Left side rail for a roller conveyor, 100 a year. It carries 18 axles and houses their chains, which must lift out upward.

Datum: x inward from the outer face, y from the near end, z from the leg tops.
- Bed: 2,235.2 long; a 2 mm plate closes the near end.
- Legs: 40 square, at y 20, 1,117.6, 2,215.2.
- Axles: M8 bolts, z 42; nine from y 50.8 and nine from 1,168.4, pitch 127.
- Chains: rows at x 32 and 54; links reach 12.4 either side. Drive chains drop through at y 533 to 712.
- Lid: underside z 119.5; M6 at x 47, y 38, 558.8, 1,079.6, repeated 1,117.6 further.
- Far end plate: M6, y 2,217.2, z 20 and 100.
- Stop switch: M4, y 1,969.9 and 2,017.9, z 32.
- Chain runner: M4, x 71, 63.5 beyond axles 1, 3, 8, 11, 14, 17.

Load: 1,080 N between legs.

Chains and rollers must come out from above, so the rail is an angle and not a closed channel: a 119.5 mm web and an 80 mm floor, laser cut and folded from 3 mm S235. Six 50 mm tabs are folded in at the top, only where the lid is screwed down. Reliefs beside each tab keep its bend from tearing the web. The tabs and the end plate's holes take M6 weld nuts, so the lid can be fitted from outside.

The axle holes are 8.4 mm. They are cut in one setting with the rest, because their pitch sets the chains' slack.

The drive chains pass a 52 x 196 mm window. It clears the longest link by 2.6 mm at the sides. The rail is weakest here, beside the middle tab's relief: 1,080 N at mid-span gives 287 N·m on 7.9 cm³, or 36 MPa.

The model, in FreeCAD:

```python
"""Chain rail."""

import math

import FreeCAD as App
import Part
from FreeCAD import Vector

CHAIN_PITCH = 12.7
WIDTH, PER_BAY = 900, 9
PITCH, MID_PITCH = 10 * CHAIN_PITCH, 8 * CHAIN_PITCH
BAY = (PER_BAY - 1) * PITCH + MID_PITCH
LENGTH, SIDE = 2 * BAY, WIDTH / 2
BAY_ROLLERS = [MID_PITCH / 2 + i * PITCH for i in range(PER_BAY)]
ROLLER_Y = [start + y for start in (0, BAY) for y in BAY_ROLLERS]
BEHIND = {n: y + PITCH / 2 for n, y in enumerate(ROLLER_Y, 1)}  # half a pitch behind roller n
RAIL_T, COVER_T, CAP_T = 3, 1.5, 2
SIDE_H = 121
CHAIN_RAIL_W = 80
CHAIN_RAIL_H = SIDE_H - COVER_T
AXLE_H = 42
COVER_SCREW_X, COVER_SCREW_END = 47, 38
COVER_SCREW_Y = [COVER_SCREW_END, BAY / 2, BAY - COVER_SCREW_END]
TAB_W, TAB_LEN = 50, 60  # the chain rail is open on top, but for a tab under each cover screw
RAIL_END_R = 6  # blunts the chain rail's tabs
GUARD_NUT_HOLE = 8.2
END_SCREW_BACK = 18
END_SCREW_Z = (20, 100)
END_GAP = 3
FIRST_ROW = 29
ROW_PITCH = 22
AXLE_HOLE = 8.4
AXLE_X = -SIDE + RAIL_T
ROWS = [FIRST_ROW - END_GAP, FIRST_ROW - END_GAP + ROW_PITCH]
OUTER_X, INNER_X = [AXLE_X + END_GAP + row for row in ROWS]
DRIVEN = 5
MOTOR_Y = BEHIND[DRIVEN]
WINDOW_W, WINDOW_LEN = 52, 196  # for the drive chains and their ISO 606 connecting links
SMALL_HOLE = 4.5
LEFT_STOP = (BEHIND[16], 8)
STOP_SCREWS = [(-24, 24), (24, 24)]
STRIP_SCREW_X = 71
STRIP_SCREW_Y = [BEHIND[n] for n in (1, 3, 8, 11, 14, 17)]


def folded(width, height, t, start, end):
    """Sheet folded to an L section in XZ, running along y."""

    def line(x1, z1, x2, z2):
        return Part.LineSegment(Vector(x1, start, z1), Vector(x2, start, z2)).toShape()

    def bend(r):
        c = 2 * t
        mid = c - r * math.sqrt(0.5)
        return Part.Arc(
            Vector(c, start, c - r), Vector(mid, start, mid), Vector(c - r, start, c)
        ).toShape()

    section = Part.Wire([
        line(width, 0, 2 * t, 0),
        bend(2 * t),
        line(0, 2 * t, 0, height),
        line(0, height, t, height),
        line(t, height, t, 2 * t),
        bend(t),
        line(2 * t, t, width, t),
        line(width, t, width, 0),
    ])
    return Part.Face(section).extrude(Vector(0, end - start, 0))


def web_hole(diameter, y, z):
    return Part.makeCylinder(diameter / 2, RAIL_T, Vector(0, y, z), Vector(1, 0, 0))


RAIL_TOP_NUTS = [(COVER_SCREW_X, start + y) for start in (0, BAY) for y in COVER_SCREW_Y]
RAIL_WEB_NUTS = [(LENGTH - END_SCREW_BACK, z) for z in END_SCREW_Z]
AXLE_HOLES = [(y, AXLE_H) for y in ROLLER_Y]
WINDOW_X = (OUTER_X + INNER_X) / 2 + SIDE


def stop_holes(y, z):
    return [(y + along, z + up) for along, up in STOP_SCREWS]


root = CHAIN_RAIL_H - 2 * RAIL_T  # where the tabs' bend begins
rail = folded(CHAIN_RAIL_W, CHAIN_RAIL_H, RAIL_T, CAP_T, LENGTH)

notch_w = TAB_W + 2 * RAIL_T
notches = [
    Part.makeBox(RAIL_T, notch_w, 2 * RAIL_T, Vector(0, y - notch_w / 2, root))
    for _, y in RAIL_TOP_NUTS
]
# bend reliefs
reliefs = []
for _, y in RAIL_TOP_NUTS:
    for side in (-1, 1):
        mid = y + side * (TAB_W + RAIL_T) / 2
        bottom = root - RAIL_T / 2
        reliefs.append(web_hole(RAIL_T, mid, bottom))
        reliefs.append(Part.makeBox(RAIL_T, RAIL_T, RAIL_T, Vector(0, mid - RAIL_T / 2, bottom)))
web_holes = (
    [web_hole(AXLE_HOLE, y, z) for y, z in AXLE_HOLES]
    + [web_hole(GUARD_NUT_HOLE, y, z) for y, z in RAIL_WEB_NUTS]
    + [web_hole(SMALL_HOLE, y, z) for y, z in stop_holes(*LEFT_STOP)]
)
rail = rail.cut(notches).cut(reliefs).cut(web_holes)

tab = folded(TAB_LEN, 3 * RAIL_T, RAIL_T, -TAB_W / 2, TAB_W / 2)
corners = [e for e in tab.Edges if e.CenterOfMass.x > TAB_LEN - 0.01 and e.Length < TAB_W / 2]
tab = tab.makeFillet(RAIL_END_R, corners)
tab = tab.mirror(Vector(0, 0, 0), Vector(0, 0, 1))
rail = rail.fuse([tab.translated(Vector(0, y, CHAIN_RAIL_H)) for _, y in RAIL_TOP_NUTS])
rail = rail.removeSplitter()

top_holes = [
    Part.makeCylinder(GUARD_NUT_HOLE / 2, RAIL_T, Vector(x, y, CHAIN_RAIL_H - RAIL_T))
    for x, y in RAIL_TOP_NUTS
]
window = Part.makeBox(
    WINDOW_W, WINDOW_LEN, RAIL_T, Vector(WINDOW_X - WINDOW_W / 2, MOTOR_Y - WINDOW_LEN / 2, 0)
)
window = window.makeFillet(RAIL_T, [e for e in window.Edges if e.Length < WINDOW_W / 2])
strip_holes = [
    Part.makeCylinder(SMALL_HOLE / 2, RAIL_T, Vector(STRIP_SCREW_X, y, 0)) for y in STRIP_SCREW_Y
]

result = rail.cut(top_holes + [window] + strip_holes).removeSplitter()
Part.show(result)
```
